- Upright member inside the right edge of a kiosk's steel service door. It carries the swing handle and guides a sliding lock bar.
- Datum: y back from the rear face of the door's skin, z from the floor.
- It is welded to the skin at y = 0 and to the inner edge of the door's return flange, whose rear face is at y = 64.
- Handle spindle at (26, 1200). Its pinion, 33 mm over the teeth, must pass through. Two M5 screws enter the handle's body from the other side, at (26, 1055) and (26, 1228).
- The 4 mm bar slides on three sleeves with M6 screws, at y = 53 and z = 430, 1020 and 1610.
- The bar takes 320 N along z. The door's seal pushes back with 570 N, shared by three hooks.
- Indoors; coated with the door.
- Yearly need: 300.

Welded between skin and return flange, a flat plate is enough, because those neighbours stiffen it into a box. I use 3 mm DC01, which welds and coats with the rest of the door and gives the M6 guide screws three turns of thread without separate nuts.

The plate is 64 mm wide, the full depth from skin to flange. It runs from z = 380 to 1660, which leaves 50 mm beyond the outer guides. The spindle hole is 35 mm, so the 33 mm pinion passes with 1 mm all round and the handle goes in from outside as one unit. The handle's screws have 5.5 mm clearance holes.

Outline and holes are laser-cut in one go, so handle and guides keep their places to each other. Only the three guide holes are tapped afterwards.

The part in FreeCAD (millimetres):

```python
"""Lock stile. With skin, rim and flange it makes a box of the door's right edge; it carries the handle and guides the bar.
Here the skin's rear face lies at y = 4, so every y is 4 more than in the brief."""

import FreeCAD as App
import Part
from FreeCAD import Vector


SHEET = 2
PLATE = 3
CLEAR = {3: 3.4, 4: 4.5, 5: 5.5, 6: 6.6, 8: 9}  # ISO 273 medium clearance holes


def grid(us, vs):
    return [(u, v) for u in us for v in vs]


def row(first, step, count):
    return [first + step * i for i in range(count)]


DOOR_BACK = 68
SKIN_Y = 2 * SHEET  # back of the door skin
MODULE = 1.5
LOCK_AT = (30, 1200)
LOCK_TEETH = 20
LOCK_ZS = (380, 1660)
LOCK_R = MODULE * LOCK_TEETH / 2
LOCK_SCREWS = grid((0,), (-145, 28))
HOOK_ZS = row(430, 590, 3)
HOOK_GUIDES = grid((57,), HOOK_ZS)


def holes(start, end, points, d):
    return [Part.makeCylinder(d / 2, end - start, Vector(start, y, z), Vector(1, 0, 0)) for y, z in points]


def moved(points, by):
    return [(u + by[0], v + by[1]) for u, v in points]


stile = Part.makeBox(PLATE, DOOR_BACK - SKIN_Y, LOCK_ZS[1] - LOCK_ZS[0], Vector(0, SKIN_Y, LOCK_ZS[0]))
stile = stile.cut(
    holes(0, PLATE, [LOCK_AT], 2 * (LOCK_R + MODULE + 1))
    + holes(0, PLATE, moved(LOCK_SCREWS, LOCK_AT), CLEAR[5])
    + holes(0, PLATE, HOOK_GUIDES, 6)
)

result = stile
Part.show(result)
```
